Behind this window sit an infrared obstacle sensor and status lamps. The window closes an opening in a robot's front wall and also carries their board.

Datum: floor, under the robot's centre; X forward, Z up, mm.
- Wall: 3 thick, R 250 at z = 43, leaning in by 1 degree as it rises.
- Opening, symmetrical about y = 0, corners (y, z): (155, 105), (150, 94), (56, 94), (51, 82); radius 1.5. The window goes in from behind.
- Board: 42 x 15 x 1.6, upright, front face at x = 245.0, centred at z = 93.5, with two 3.15 holes at y = ±17.
- Sensor: in the board's middle, 1.6 high, viewing 60 degrees. It wants about 1 mm of air and a thin, flat pane. Between the two goes a foam gasket of 12 x 8, 1.5 thick and squeezed to 1, with one hole for the emitter and one for the receiver.

The robot gets knocked and wiped down, so the outside should be flush. 3,000 a year.

The pane must pass infrared and the lamps' light, hide the board and survive knocks. Polycarbonate with a smoky dye does all this; carbon black would stop the infrared, and a black infrared-only grade the lamps. Moulding gives the curve, the flange and the board's mounts in one shot.

The pane fills the opening with a 0.3 gap and lies flush with the wall. Behind it a flange, 2 thick, laps the wall by 5 all round. That is the bonding face. A knock from outside pulls on the bond, so it needs this width.

The pane's edge runs straight forward, which keeps the gap at 0.3 all round. With a taper of 0.6 degrees from x = 180, where the outline is drawn, the gap would be 0.45 at the ends and 1.0 in the middle, a groove that holds dirt. The edge is only 3 to 4 deep in front of the flange and shrinks away from the mould as it cools, so it comes out without a taper.

The pane is 2.5 thick. In front of the sensor I thin it to 1.5 with a polished flat recess of 12.4 x 8.4, which also seats the gasket. The sensor then stands 1 mm behind it.

Two shouldered studs of 3 mm go through the board's holes. Their tips are formed hot into heads of 5 mm. The shoulders set the sensor's distance directly from the pane, and no screw or bracket is needed.

The part in CadQuery (millimetres):

```python
"""Window. A tinted pane, flush with the shell, bonded behind it by its flange. It carries the front board."""

import math
import cadquery as cq

BODY_R = 250
DRAFT = 1
SHELL_WALL = 3
RIM_Z = 131
SHOULDER_R = 19
SEAM_LOW = 43
WINDOW = [(155, 105), (150, 94), (56, 94), (51, 82)]  # y, z of its left half
WINDOW_X, WINDOW_LAP, WINDOW_WALL, WINDOW_GAP = 180, 5, 2.5, 0.3
EYE_Z = 93.5
EYE_PANE = 1.5
EYE_GAP = 1
EYE_CHIP = 1.6
EYE_HOLES = 34
EYE_STUD = 3
EYE_HEAD = (5, 1.6)
EYE_GASKET = (12, 8)
EYE_X = BODY_R - (EYE_Z - SEAM_LOW) * math.tan(math.radians(DRAFT)) - EYE_PANE - EYE_GAP - EYE_CHIP
BOARD_T = 1.6


def lean(rise, angle=DRAFT):
    return rise * math.tan(math.radians(angle))


def shell_body(inset):
    """The shell's round front as one solid, drawn in by inset, from its foot up to the shoulder."""
    top = RIM_Z - SHOULDER_R
    foot_r, top_r = (BODY_R - inset - lean(z - SEAM_LOW) for z in (0, top))
    return (
        cq.Workplane("XZ")
        .polyline([(0, 0), (-foot_r, 0), (-top_r, top), (0, top)])
        .close()
        .revolve(360, (0, 0), (0, 1))
    )


def window_prism(grow, draft=0):
    """The window's outline, grown all round, pushed through the front wall."""
    corners = [(-y, z) for y, z in WINDOW] + WINDOW[::-1]
    outline = cq.Wire.makePolygon([cq.Vector(y, z, 0) for y, z in corners], close=True)
    pane = cq.Sketch().face(outline.offset2D(grow, "intersection")[0]).vertices().fillet(1.5)
    return (
        cq.Workplane("YZ", origin=(WINDOW_X, 0, 0))
        .placeSketch(pane)
        .extrude(BODY_R + 5 - WINDOW_X, taper=draft)
    )


def window_layer(grow, inset, draft=0.6):
    return window_prism(grow, draft).intersect(shell_body(inset))


EYE_STUDS = [(a * EYE_HOLES / 2, 0) for a in (1, -1)]


def eye_pocket():
    """A polished flat that thins the pane before the obstacle sensor and seats its gasket."""
    flat = cq.Plane(origin=(EYE_X + EYE_CHIP + EYE_GAP, 0, EYE_Z), xDir=(0, 1, 0), normal=(-1, 0, 0))
    recess = cq.Sketch().rect(EYE_GASKET[0] + 0.4, EYE_GASKET[1] + 0.4).vertices().fillet(2)
    return cq.Workplane(flat).placeSketch(recess).extrude(WINDOW_WALL, taper=-10)


def eye_studs(staked):
    """Two shouldered studs for the front board, as moulded or with their heads staked hot."""
    (head, high), seat = EYE_HEAD, EYE_HEAD[0] + 0.5
    tip = -BOARD_T - high * (1 if staked else (head / EYE_STUD) ** 2)

    def discs(diameter, start, end):
        return (
            cq.Workplane("YZ", origin=(EYE_X + start, 0, EYE_Z))
            .pushPoints(EYE_STUDS)
            .circle(diameter / 2)
            .extrude(end - start)
        )

    studs = discs(seat, 0, 2).union(discs(EYE_STUD, 0, tip))
    if staked:
        studs = studs.union(discs(head, -BOARD_T, tip))
    return studs


staked = True

window = (
    window_layer(-WINDOW_GAP, 0, 0)  # no taper: from WINDOW_X on it would widen the gap
    .union(window_layer(WINDOW_LAP, SHELL_WALL + 0.1, 0))
    .cut(window_layer(-WINDOW_WALL, WINDOW_WALL))
    .cut(shell_body(SHELL_WALL + 2.1))
    .cut(eye_pocket())
    .union(eye_studs(staked))
)

result = window
```
